- Inner frame of a lamp head. It holds camera, light and swivel servo, and lets the head turn on the neck.
- Datum: the shade's axis (z, toward the mouth) crosses the swivel axis (y, away from the neck).
- Shade: bore 55 mm; three screw bosses end at z 25, radius 20.5, at 90°, 210° and 330°. A hatch, 33 mm wide, from z −18 to 24, opens toward the neck.
- The neck's collar ends in a 15.8 mm journal, y −24.4 to −14.7. The servo drives its top.
- Micro servo: case 22.8 × 12.2, ear holes 27.8 apart; output toward −y, the ears' output-side face at y −5.7.
- Camera: 24 mm square, holes 19 × 19, facing the mouth. Light plugs at x ±19.
- Heat: about 3 W from light and camera; air must pass.
- Load: head and payload, 124 g, up to 44 mm off the swivel axis.
- Ten per year.

The head's weight must not bend the servo's spline, so the carrier has its own bearing: a 16 mm bore, 9.5 mm long, on the collar's journal. The moment, 0.124 × 9.81 × 0.044 = 0.054 N·m, gives about 6 N at its ends. The 0.2 mm of play allows about 1° of nod.

It is printed in ABS, for the heat, with the bulkhead on the bed. The bore is printed as a teardrop, which needs no support, and then reamed.

The bulkhead is 54.4 mm across and 3 thick. Behind it stands a 5 mm shelf; the servo enters output first and its ears rest on top. Two 2 mm ribs tie shelf, bearing and bulkhead together.

Small bosses behind the camera's holes give its screws 6 mm of depth. Three 8 mm vents and a 12 × 14 mm opening behind the camera let air through, and two slots pass the plugs.

CAD program (OpenSCAD, mm):

```openscad
// Carrier. A bulkhead for camera and light; behind it, a shelf for the swivel servo, which goes in output first, and the collar's bearing

$fn = 96;
eps = 0.01;

M3_CLEAR = 3.4;
M2_CLEAR = 2.3;
SMALL_PILOT = 1.8;  // for 2.2 tapping screws
LEAD_IN = 0.4;
SLIP = 0.3;  // play of a printed or laser-cut fit

// the tall micro case, 21-tooth spline
MICRO_LENGTH = 22.8;
MICRO_WIDTH = 12.2;
MICRO_EAR_T = 2.5;
MICRO_PITCH = 27.8;
MICRO_UP = 6.8;
MICRO_NOSE = 6.1;
MICRO_BOSS_H = 4;
MICRO_SPLINE_H = 3;

HORN_WEB = 1.2;
WINDOW_PLAY = 0.5;
COLLAR_END = 51.6;
HORN_SEAT = 57.8;
// the collar runs in the carrier, which takes the head's bending off the spline
JOURNAL_BORE = 16;
JOURNAL_PLAY = 0.2;
JOURNAL_END = 61.3;
SWIVEL_EARS = HORN_SEAT + HORN_WEB + MICRO_UP + MICRO_BOSS_H + MICRO_SPLINE_H;
HEAD_AT = 76;  // where the shade's axis crosses the swivel axis
// the swivel bearing's ends, from that crossing
bearing_from = COLLAR_END + JOURNAL_PLAY - HEAD_AT;
bearing_to = JOURNAL_END - HEAD_AT;
BARREL_R = 28.7;
BARREL_WALL = 1.2;
BARREL_BORE = BARREL_R - BARREL_WALL;
CARRIER_Z = 25;
CARRIER_T = 3;
SHELF_T = 5;
SHELF_W = 20;
SHELF_RIB = 2;
CARRIER_VENTS = [for (angle = [45, 135, 270]) polar(21, angle)];  // air passes from the mouth to the hatch
CARRIER_VENT = 8;
HEAD_SCREWS = [for (k = [0:2]) polar(20.5, 90 + 120 * k)];
CAMERA_HOLES = 19;
CAMERA_BOSS = 5.5;
// JST PH, behind the light board
LIGHT_PLUG = [-19, 0];
CAMERA_PLUG = [19, 0];
PLUG_WAY = [7, 11];
CAMERA_VENT = [12, 14];

case_middle = MICRO_NOSE - MICRO_LENGTH / 2;
ear_holes = [for (x = [-1, 1]) case_middle + x * MICRO_PITCH / 2];
shelf = SWIVEL_EARS - HEAD_AT - MICRO_EAR_T - SHELF_T;
ring = SHELF_W / 2;
bearing_length = bearing_to - bearing_from;

function polar(radius, angle) = radius * [cos(angle), sin(angle)];

module teardrop(r) {
    circle(r);
    rotate(-135) square(r);
}

// The cut-out for a servo's case
module window_sketch() {
    translate([case_middle, 0])
        square([MICRO_LENGTH + WINDOW_PLAY, MICRO_WIDTH + WINDOW_PLAY], center = true);
}

module bulkhead() {
    r = BARREL_BORE - SLIP;
    translate([0, 0, CARRIER_Z]) hull() {
        cylinder(r = r - LEAD_IN, h = CARRIER_T);
        translate([0, 0, LEAD_IN]) cylinder(r = r, h = CARRIER_T - 2 * LEAD_IN);
    }
}

module servo_shelf() {
    bottom = -ear_holes[1] - 3;
    translate([-SHELF_W / 2, shelf, bottom])
        cube([SHELF_W, SHELF_T, CARRIER_Z - bottom + eps]);
}

module rib() {
    translate([ring - SHELF_RIB, 0, 0]) rotate([90, 0, 90])
        linear_extrude(SHELF_RIB)
            polygon([
                [shelf + eps, -ring / 2],
                [shelf + eps, CARRIER_Z + eps],
                [bearing_to, CARRIER_Z + eps],
                [bearing_from, ring],
                [bearing_from, 0],
                [bearing_to, -ring / 2]
            ]);
}

module bearing() {
    translate([0, bearing_to, 0]) rotate([90, 0, 0])
        linear_extrude(bearing_length) {
            teardrop(ring);
            translate([-SHELF_W / 2, 0]) square([SHELF_W, ring]);
        }
}

// a teardrop, which prints without support; it is reamed
module journal() {
    r = JOURNAL_BORE / 2;
    translate([0, bearing_to + eps, 0]) rotate([90, 0, 0])
        linear_extrude(bearing_length + 2 * eps) teardrop(r);
    translate([0, bearing_from + LEAD_IN, 0]) rotate([90, 0, 0])
        linear_extrude(LEAD_IN + eps, scale = (r + LEAD_IN + eps) / r) teardrop(r);
}

module servo_cut() {
    translate([0, shelf + SHELF_T + eps, 0]) rotate([90, 0, 0]) rotate(-90)
        linear_extrude(SHELF_T + 2 * eps) {
            window_sketch();
            for (x = ear_holes) translate([x, 0]) circle(d = M2_CLEAR);
        }
}

module at_camera_holes() {
    for (x = [-1, 1], y = [-1, 1])
        translate([x * CAMERA_HOLES / 2, y * CAMERA_HOLES / 2, 0]) children();
}

module bulkhead_openings() {
    translate([0, 0, CARRIER_Z - eps]) linear_extrude(CARRIER_T + 2 * eps) {
        for (p = HEAD_SCREWS) translate(p) circle(d = M3_CLEAR);
        for (p = CARRIER_VENTS) translate(p) circle(d = CARRIER_VENT);
        for (p = [LIGHT_PLUG, CAMERA_PLUG]) translate(p) square(PLUG_WAY, center = true);
        square(CAMERA_VENT, center = true);
    }
    at_camera_holes()
        translate([0, 0, CARRIER_Z - CARRIER_T - eps])
            cylinder(d = SMALL_PILOT, h = 2 * CARRIER_T + 2 * eps);
}

difference() {
    union() {
        bulkhead();
        servo_shelf();
        // two ribs join shelf and bearing
        rib();
        mirror([1, 0, 0]) rib();
        bearing();
        at_camera_holes()
            translate([0, 0, CARRIER_Z - CARRIER_T])
                cylinder(d = CAMERA_BOSS, h = CARRIER_T + eps);
    }
    journal();
    servo_cut();
    bulkhead_openings();
}
```
